200 a year, two per robot: the plates above and below a drawbar eye that hold the coupling pin in double shear. Both should be the same piece. The pin's axis is the datum.

The pin is 25 mm and runs in a bronze bush of 32 mm outside diameter, cut to your thickness. Each plate is welded to an upright face 60 mm ahead of the axis, where 176 mm of width is free between welds. The plates lie 55 mm apart, with cheeks and gussets welded on 10–60 mm ahead, within y ±75. On the upper one stands the pin's guide, with a flange 96 mm across and four M6 screws on an 80 mm circle at 45°, reaching 15 mm in.

The peak pull is 3,300 N rearward. With the eye lying on the lower plate, that one takes about 2,500 N. Carts bump into it daily.

The pull itself is small for steel; bush wear and bumps decide. At 20 mm thickness the bush presses on the pin with 2,500 / (25 × 20) = 5 MPa, and the guide's screws find full thread. S235 plate is laser-cut and tapped, and welds straight to the face over its full 176 mm.

Behind the bush I leave 36 mm of metal, out to 52 mm from the axis. That also carries the guide's 48 mm flange radius. Tearing out would need shear over 2 × 36 × 20 = 1,440 mm², which 2,500 N loads to under 2 MPa.

From the face the plate narrows toward a rounded nose, so no square corner stands out where carts and shins arrive.

The 32 mm seats are finished after welding, both in one line, because weld shrinkage would otherwise tilt the two bushes and jam the pin. The lower plate's four threads stay empty; that is the price of one piece for both places.

The part in OpenSCAD (millimetres):

```openscad
// Jaw. Drawn about the pin. Both jaws are alike; the upper one's threads hold the guide.

$fn = 96;

PIN_X = -410;
JAW_T = 20;
BUSH_D = 32;
GUIDE_PCD = 80;
FACE_X = -335;
FACE_T = 15;
FACE_Y = 100;

eps = 0.01;

back = FACE_X - FACE_T - PIN_X;
half = [[back, FACE_Y - 12, 0], [-14, FACE_Y - 16, 16], [-52, 34, 30]];

function unit(v) = v / norm(v);
function xy(p) = [p[0], p[1]];

// The arc that rounds corner p between its neighbours a and b, counter-clockwise.
function corner(a, p, b, r, steps = 24) =
    r == 0 ? [p] :
    let (
        u = unit(a - p),
        v = unit(b - p),
        h = acos(u * v) / 2,
        centre = p + unit(u + v) * r / sin(h),
        start = p + u * r / tan(h) - centre,
        first = atan2(start[1], start[0])
    )
    [for (k = [0 : steps])
        let (t = first + k * (180 - 2 * h) / steps)
        centre + r * [cos(t), sin(t)]];

// A closed convex outline through [x, y, corner radius], counter-clockwise.
module outline(points) {
    n = len(points);
    polygon([for (i = [0 : n - 1])
        each corner(xy(points[(i + n - 1) % n]), xy(points[i]),
                    xy(points[(i + 1) % n]), points[i][2])]);
}

module hole(diameter) {
    translate([0, 0, -eps])
        cylinder(d = diameter, h = JAW_T + 2 * eps);
}

module jaw() {
    difference() {
        linear_extrude(JAW_T)
            outline(concat(
                [for (i = [len(half) - 1 : -1 : 0]) [half[i][0], -half[i][1], half[i][2]]],
                half));
        hole(BUSH_D);
        for (k = [0 : 3])
            rotate([0, 0, 45 + k * 90])
                translate([GUIDE_PCD / 2, 0, 0])
                    hole(6);
    }
}

jaw();
```
